Between a servo motor's aluminium rear bracket and its plastic encoder cover, water must be kept out to IP67. Datum: the bracket's flat rear face and the shaft axis.
- Cover rim: 39 mm square, wall 1.8 mm; each corner is notched, with the notch's inner corner at (−14.1, 11.7), radius 2, and at each quarter turn from there.
- Hard stops hold the rim 1.0 mm above the bracket.
- At the notches the bracket's face is sunk 0.5 mm for its screws' heads. These seats have their inner corners at (−13.9, 12.2), radius 2, and at each quarter turn, so they reach 0.2 mm under the rim; the seal must bear inside them.
- Two 4.5 mm posts pass at (−10.6, 15.9) and (10.6, −15.9). The cover's only screws pull there, so two corners have none.
- Inside, a round step 33.2 mm across must stay clear.
- The seal is laid on by hand before the cover goes on.
- Up to about 100 °C; one per motor, 100,000 a year.

Two corners without a screw are the difficulty: a stiff seal would lift the cover there. The gasket therefore separates handling from sealing.

A flat web, 0.7 mm thick and 1.9 mm wide, gives it enough body to lie in place. It is thinner than the 1.0 mm gap and is meant to take no load. On it runs a bead only 0.6 mm wide, which stands 0.6 mm above the web and 1.3 mm above the bracket, and which the cover squeezes by 0.3 mm, or 23 %. A narrow bead in soft NBR of 50 Shore A needs little force, so the free corners stay down as long as the web is not pressed.

That sets the web's thickness. The squeeze pushes 0.6 × 0.3 = 0.18 mm² of the bead's section aside. Above a 0.9 mm web only 1.3 × 0.1 = 0.13 mm² of the gap is free, so the web would be pressed too and the seal would be stiffer than meant. The 0.7 mm web leaves 1.3 × 0.3 = 0.39 mm². Only right beside the posts, where their cut-outs narrow the web, is it less, 0.55 × 0.3 = 0.17 mm², and there the screws pull.

The bead follows the rim around all four notches. It passes outside the posts, with at least 0.25 mm between, so the posts stand in the dry space. Round cut-outs of 4.5 mm diameter in the web's inner edge fit against them and locate the gasket while the cover is lowered. The stepped section cannot be cut from sheet, so it is compression moulded.

The model, in CadQuery:

```python
"""Cover gasket. A flat web, and a bead that the cover squeezes."""

import math
import cadquery as cq

FLANGE = 40
POST_D = 4.5
WALL = 1.8
GASKET_T, GASKET_WEB, BEAD_W = 1.3, 0.7, 0.6  # the thin web leaves room for the squeezed bead
COVER = 39
NOTCH_AT = (-14.1, 11.7)
NOTCH_R = 2
COVER_SCREW_AT = (-10.6, 15.9)


def turned_by(point, angle):
    c, s = math.cos(math.radians(angle)), math.sin(math.radians(angle))
    return point[0] * c - point[1] * s, point[0] * s + point[1] * c


def around(point, count):
    return [turned_by(point, k * 360 / count) for k in range(count)]


COVER_HOLES = around(COVER_SCREW_AT, 2)


def corner_cuts(at, radius, height):
    """Four like corners, each open outward from its inner point."""
    size = FLANGE / 2
    centre = (at[0] - size / 2, at[1] + size / 2)
    return (
        cq.Workplane("XY")
        .pushPoints(around(centre, 4))
        .rect(size, size)
        .extrude(height)
        .edges("|Z")
        .fillet(radius)
    )


def joint_outline(inset, height):
    """The cover's rim toward the bracket, round the four notches."""
    notch_at = (NOTCH_AT[0] + inset, NOTCH_AT[1] - inset)
    return (
        cq.Workplane("XY")
        .rect(COVER - 2 * inset, COVER - 2 * inset)
        .extrude(height)
        .cut(corner_cuts(notch_at, NOTCH_R + inset, height))
    )


bead = joint_outline(0.4, GASKET_T).cut(joint_outline(0.4 + BEAD_W, GASKET_T))
web = joint_outline(0.1, GASKET_WEB).cut(joint_outline(WALL + 0.2, GASKET_WEB))
screw_holes = cq.Workplane("XY").pushPoints(COVER_HOLES).circle(POST_D / 2).extrude(GASKET_T)

result = web.union(bead).cut(screw_holes)
```
